Close the open back of a small milled aluminium box that rides on a robot's hand and holds a camera and a motor driver. The box's rim is 92 x 44 mm outside with 4 mm corner radii, and round an 86 x 38 opening with 10 mm corner radii; M2.5 threads, 6 deep, lie 4 mm in from both edges at each corner. A rubber gasket 1.2 mm thick lies on the rim and should be squeezed to 1.0; the hand gets rained on, hosed down and knocked against door frames, no cable passes here, and the yearly need is 100.

Nothing passes through this side, so a flat plate does the job. It follows the rim at 92 x 44 with the same 4 mm corners, so no edge stands out to catch.

The long sides run 84 mm between screws, and the plate alone has to press the gasket there. A 3 mm sheet would stand knocks, but is too limber to seal. Solid rubber squeezed by a sixth pushes back with about 1 MPa, which is 3 N/mm along each 3 mm wide side of the rim, or 6 N/mm on the plate. At 3 mm it would bow 5 x 6 x 84^4 / (384 x 70000 x 99) = 0.56 mm, and the squeeze is only 0.2 mm, so the gasket would lie all but slack in the middle of the long sides. The sheet is therefore 6 mm thick, which bows 0.07 mm and leaves 0.13 mm of squeeze there. With 1 mm of gasket, an M2.5 x 12 screw has 5 mm in its thread.

The material is 5052-H32, which resists weather well and is anodised black. Laser cutting gives the outline without a tool, and the four 2.9 mm holes are then drilled in a jig. There are no bends or pockets.

The part in CadQuery (millimetres):

```python
"""Claw box lid."""

import cadquery as cq

LID_T = 6  # stiff enough to press the gasket midway between the screws
BOX_H = 44
BOX_Z = (-28, 64)
BOX_LID_SCREWS = [(y, z) for y in (4, BOX_H - 4) for z in (BOX_Z[0] + 4, BOX_Z[1] - 4)]
CLEAR = {2: 2.4, 2.5: 2.9, 3: 3.4, 4: 4.5, 5: 5.5, 6: 6.6, 8: 9}

lid = (
    cq.Workplane("XY", origin=(0, BOX_Z[0], 0))
    .box(BOX_H, BOX_Z[1] - BOX_Z[0], LID_T, centered=False)
    .edges("|Z")
    .fillet(4)
    .faces(">Z")
    .workplane(origin=(0, 0, 0))
    .pushPoints(BOX_LID_SCREWS)
    .hole(CLEAR[2.5])
)

result = lid
```
